Hold down a 2.3 kg battery that stands through an opening in a robot's deck. The pack is 95 mm wide and its top lies 34 mm above the deck; a strip of foam on it, 80 × 22 mm and 6 mm thick when free, should end up squeezed by about 2 mm. The deck offers two M4 nuts, 62 mm to either side of the pack's middle, and a stick-on cable clip with a 16 × 18 mm foot needs a flat place on top. The robot may be turned over for service, when the whole pack hangs from this piece, and the battery must come out with a hex key alone. One is needed for each of 1,200 robots a year.

Turned over, the pack pulls with 2.3 × 9.81 = 23 N. A band of 2 mm 5052 aluminium, 24 mm wide, spans 100 mm over it. Taken as a simple beam with all the load in the middle, it bends at 23 × 100 / 4 / 16 = 36 MPa, well within the sheet's strength.

I cut it flat by laser and fold it four times, to a hat shape with R2 inside the bends. 5052 folds at that radius without cracking.

The hat's inside height is 38 mm: 34 mm of battery and 4 mm of squeezed foam. The foam therefore sets the grip, and the screws can be tightened fully onto the deck. The legs leave 0.5 mm beside the pack on each side.

The feet reach 70 mm from the middle, with 4.5 mm holes at 62 mm. The 24 mm width covers the foam and gives the cable clip its seat.

The part in CadQuery (millimetres):

```python
"""Battery strap."""

import cadquery as cq

WALL = 2.5
FLOOR_Z = 15
PLATE_T, PLATE_GAP = 3, 50
BASE_Z = FLOOR_Z + WALL
BASE_TOP = BASE_Z + PLATE_T
DECK_Z = BASE_TOP + PLATE_GAP
DECK_TOP = DECK_Z + PLATE_T
BATTERY = (95, 170, 85)
BATTERY_PAD = (85, 38, 2)
CUSHION, CUSHION_SQUEEZE = (80, 22, 6), 2
STRAP_W, STRAP_FOOT, STRAP_SCREW, SHEET_T, BEND_R = 24, 70, 62, 2, 2
CLEAR = {3: 3.4, 4: 4.5, 5: 5.5, 6: 6.6, 10: 10.5}  # clearance holes
BATTERY_Z = BASE_TOP + BATTERY_PAD[2]
STRAP_H = BATTERY_Z + BATTERY[2] + CUSHION[2] - CUSHION_SQUEEZE + SHEET_T - DECK_TOP
STRAP_HALF = BATTERY[0] / 2 + 0.5 + SHEET_T


def round_corners(body, corners, radius):
    """Fillet the edges that run along Y through the given (x, z) corners."""
    edges = [body.edges(cq.selectors.NearestToPointSelector((x, 0, z))).val() for x, z in corners]
    return body.newObject(edges).fillet(radius)


t, a, f, h = SHEET_T, STRAP_HALF, STRAP_FOOT, STRAP_H
section = [(-f, 0), (t - a, 0), (t - a, h - t), (a - t, h - t), (a - t, 0), (f, 0),
           (f, t), (a, t), (a, h), (-a, h), (-a, t), (-f, t)]

strap = cq.Workplane("XZ", origin=(0, STRAP_W / 2, 0)).polyline(section).close().extrude(STRAP_W)
strap = round_corners(strap, [section[k] for k in (2, 3, 7, 10)], BEND_R)
strap = round_corners(strap, [section[k] for k in (1, 4, 8, 9)], BEND_R + t)
strap = (
    strap.copyWorkplane(cq.Workplane("XY", origin=(0, 0, t)))
    .pushPoints([(-STRAP_SCREW, 0), (STRAP_SCREW, 0)])
    .hole(CLEAR[4], t)
)

result = strap
```
